Two of these carry a deck with the camera head of a small walking robot, one on each side of an opening through which leads rise. Measure from the point where the deck is screwed on: x outboard, y along the robot.

- Two posts with M3 threads, 5.5 mm across flats, stand at x = 15, y = ±42. Their tops are level, 15 mm above the body.
- The deck lies on top and is held at the origin by an M3 screw with a nut below.
- Pupils lift the 800 g robot by its head. Half of that, 3.9 N, pulls up at the origin.
- The piece is taken off and refitted by each class, indoors.
- Broken ones are replaced, so it must be cheap. The maker cuts plastic sheet.
- 6,000 a year.

A flat strip does this job, so it is laser-cut from 3 mm acrylic and needs no further work. The posts stand 15 mm further out than the deck's screw, so the strip runs straight for 38 mm in the middle and then bends outboard at both ends. It is 94 mm long in all.

The straight part is 10 mm wide. Lifting by the head puts 1.95 N on each post, 42 mm from the middle: 82 N mm. Beside the 3.2 mm deck hole 6.8 mm of width is left, which gives 82 / 10.2 = 8 MPa. The posts' offset adds 1.95 N × 15 mm = 29 N mm of twist, about 1 MPa. That is well within what acrylic bears for a short lift.

The post holes are 3.2 mm too. Two more holes of that size lie 19.5 mm before and behind the middle. The outline is symmetrical front to rear, and turned over it serves the other side of the robot.

The part in OpenSCAD (millimetres):

```openscad
// Rail. About the middle of its straight; the ends bend toward +x.

$fn = 96;
eps = 0.01;

T = 3;  // cast acrylic
M3_HOLE = 3.2;
RAIL_POST = [45.5, 42];
RAIL_X = 30.5;
RAIL_W = 10;
RAIL_STRAIGHT = 19;
RAIL_HOLE_PITCH = 19.5;

x = RAIL_POST[0] - RAIL_X;
y = RAIL_POST[1];
r = RAIL_W / 2;
half = [
    [r, RAIL_STRAIGHT],
    [x + r, y - 3],
    [x + r, y + 2],
    [x + 1.5, y + r],
    [x - 3.5, y + r],
    [-r, RAIL_STRAIGHT + r]
];

module rail() {
    difference() {
        linear_extrude(height = T, center = true)
            polygon(concat(half, [for (i = [len(half) - 1 : -1 : 0]) [half[i][0], -half[i][1]]]));
        for (p = concat([[x, y], [x, -y]], [for (k = [-1 : 1]) [0, k * RAIL_HOLE_PITCH]]))
            translate(p)
                cylinder(h = T + 2 * eps, d = M3_HOLE, center = true);
    }
}

rail();
```
